This part insulates a 10 kVA transformer's primary winding from its core, and the coil is wound on it. Twenty a year.

The core's middle limb is 90 mm wide and 170 deep, of stacked laminations with sharp corners. Take the limb's axis as datum, with z = 0 at half the window's height. The window is 135 high and reaches 45 out from the limb on each side. The 230 V primary lies straight on your part, from z = -62.5 to +62.5. Primary, barrier and secondary together take 40 mm of the 45. In the stack's direction there is free room.

Winding tension presses inward, and the finished coil is varnished and slid over the limb. A thermal switch opens at 130 °C.

A rectangular tube of glass cloth, wound on a mandrel, stands the heat and needs no mould at this number.

Of the 45 mm window, 5 are left. A wall of 2 mm leaves nearly 3 mm for a coil that bulges. It does not resist the winding tension alone: the primary's 56 turns, pulled at only 50 N, press its 170 mm flats with 22 N per mm of height, and they buckle at 5 to 18 N. So the coil is wound with a block that fills the bore.

The bore is 90.2 wide, 0.1 clear on each side, so the coil sits centred on the limb. Along the stack it is 176 long. Those 3 mm at each end keep the 3 mm inside corners clear of the sharp laminations, which would otherwise cut the cloth. Outside, the corners have a 5 mm radius, so the wire is not kinked.

I make it 134 high. It then stands 4.5 mm past the winding at both ends, which lengthens the path from copper to core. The full 135 would have no play in the window's height: a tube only 0.1 too long holds the yoke, which closes the window, off the core, and the transformer hums and draws more current. The barrier over the primary is 135 high too and would do the same, so I ask its designer to bring it down to 134. The path round its ends, from primary to secondary, is then 11 mm instead of 12.

CAD program (OpenSCAD, mm):

```openscad
// Side former.

$fn = 96;

SIDE_TX = [90, 170];  // tongue, stack
FORMER_T = 2;
FORMER_PLAY = 0.2;
FORMER_R = 3;
WINDOW_PLAY = 1;  // in the window's height, so that the yoke closes on the core

// Section of the coil's space, out from the former's bore.
module coil_outline(tongue, stack, out) {
    offset(r = FORMER_R + out)
        square([tongue + FORMER_PLAY - 2 * FORMER_R, stack], center = true);
}

module former(tongue, stack) {
    linear_extrude(height = 1.5 * tongue - WINDOW_PLAY, center = true)
        difference() {
            coil_outline(tongue, stack, FORMER_T);
            coil_outline(tongue, stack, 0);
        }
}

former(SIDE_TX[0], SIDE_TX[1]);
```
